A robot's joint turns on one crossed roller bearing, which something must hold in its housing from the front.

- The bearing's fixed outer ring is 76 mm outside and 68.5 mm inside. Its front lies 4 mm behind the output face.
- The turning inner ring passes through the middle to the output face and is 68.5 mm across. Nothing may touch it.
- The housing is 82 mm outside. Its mouth, from 1 to 4.2 mm behind the output face, may be cut to 77 mm at most.
- Nothing may stand out of that mouth, because a link sweeps past.
- The joint may be tilted by up to 300 N m, the bearing's own limit, which lifts one side of the bearing with about 4.4 kN.
- It must come out again with a simple tool when the bearing is changed.
- 36,000 are needed a year.

There are only 3 mm of depth and no room for screw heads, so the part is itself the screw: a ring with a 77 x 0.5 mm thread on its rim. The fine pitch gives about four full turns between the chamfers. If the whole 4.4 kN falls on a quarter of the thread, it shears a surface of 100 mm² with 44 MPa, as the ring's teeth fill only three quarters of the thread's 2.2 mm where they would shear. So aluminium is enough.

The bore is 69 mm, which leaves 0.25 mm all round the turning ring. The rear face bears on the outer ring from 69.5 mm outward; its inner edge is set back by 0.4 mm.

Two 1.5 mm holes, opposite each other, take a pin spanner. I turn it from tube, since a solid bar would mostly become chips, and anodise it black.

The part in CadQuery (millimetres):

```python
"""Large clamp ring."""

import cadquery as cq

CHAMFER = 0.4

nose = 1  # where the housing begins
bore, outside, front = 60, 76, 4  # crossed rollers: bore, outside, front of the outer ring

ring_thread = outside + 1
clear = (bore + outside) / 2 + 1.5

clamp = (
    cq.Workplane("XZ")
    .polyline(
        [
            ((outside - 7) / 2, nose),
            (ring_thread / 2 - CHAMFER, nose),
            (ring_thread / 2, nose + CHAMFER),
            (ring_thread / 2, front - CHAMFER),
            (ring_thread / 2 - CHAMFER, front),
            (clear / 2, front),
            (clear / 2, front - 0.4),
            ((outside - 7) / 2, front - 0.4),
        ]
    )
    .close()
    .revolve(360, (0, 0, 0), (0, 1, 0))
)

# for a pin spanner
holes = (
    cq.Workplane("XY", origin=(0, 0, nose))
    .polarArray(outside / 2 - 1.5, 0, 360, 2)
    .circle(1.5 / 2)
    .extrude(4)
)

result = clamp.cut(holes)
```
